Above the spinning blades of a robotic mower, a fixed cover has to keep cut grass off the motor's seat and fingers away from the blades' ends. Heights count from the blades' underside on the motor's axis: the blades sweep a radius of 120 mm, their disc has a radius of 103 mm and reaches up to 12.2 mm, and an 18 mm hub neck turns in the middle with a 40 mm hub below it up to 18 mm. The motor cup's foot lies at 27 mm, takes four M4 screws at (±14, ±14) into the motor, and has a rubber bellows lip, 1.5 mm thick and from 28 mm radius outward, to be clamped against it; the casters and tub leave a radius of 140 mm and a height of 35 mm, but only 29.7 mm between 51 and 61 mm radius, where the screw bosses of the bellows' upper clamp ring hang down. Wet grass and stones hit it; 20,000 a year.

Stones and wet grass call for a tough, stiff dish, so I mould it in PA6 with 30 % glass, about 2.75 mm thick. The four motor screws pass through it, so it needs no fasteners of its own.

The middle is a pad 4 mm thick that seats hard on the cup. Outside 27 mm radius the top drops by 1.25 mm, which squeezes the 1.5 mm bellows lip to 1.25 mm: the pad sets the squeeze, not the screws' torque. A 20 mm hole clears the hub's neck by 1 mm. With the underside at 23 mm, the screw heads still pass about 2 mm over the hub.

The dish runs flat to 98 mm, then bends down to a rim 3 mm below the blades' underside, 126 mm in radius inside and 129 mm outside, within the 140 mm. At the blades' height the skirt stands 5 mm outside their circle. A rim that stopped at 3 mm height would leave their ends bare from the side: it would end 2.4 mm above the 0.6 mm blades, and a finger that came in level under it would meet them 7 mm behind its outer edge. The blades cut the grass that springs up behind the rim, and stay open from below: a finger that hooks up behind the rim can still reach them. It is fed at the rim, so no gate stands on the clamping face.

CAD program (CadQuery, mm):

```python
"""Shield."""

import cadquery as cq

WALL = 3.0
MOTOR_SCREWS = [(14, -14), (14, 14), (-14, 14), (-14, -14)]
CUP_FOOT = 27
SHIELD_Z = CUP_FOOT - 4

# The skirt ends 3 below the blades' underside, and so covers their ends from the side
dish = (
    cq.Workplane("XZ")
    .polyline([
        (10, SHIELD_Z), (98, SHIELD_Z), (120, 15), (126, -3), (129, -3),
        (122.5, 17), (98.5, SHIELD_Z + 2.75), (27, SHIELD_Z + 2.75), (26.5, CUP_FOOT), (10, CUP_FOOT),
    ])
    .close()
    .revolve(360, (0, 0), (0, 1))
)
dish = dish.edges(cq.selectors.NearestToPointSelector((0, 0, 15))).fillet(WALL)
dish = dish.edges(cq.selectors.NearestToPointSelector((0, 0, 17))).fillet(2 * WALL)

shield = (
    dish.copyWorkplane(cq.Workplane("XY", origin=(0, 0, CUP_FOOT)))
    .pushPoints(MOTOR_SCREWS)
    .hole(4.5)
)

result = shield
```
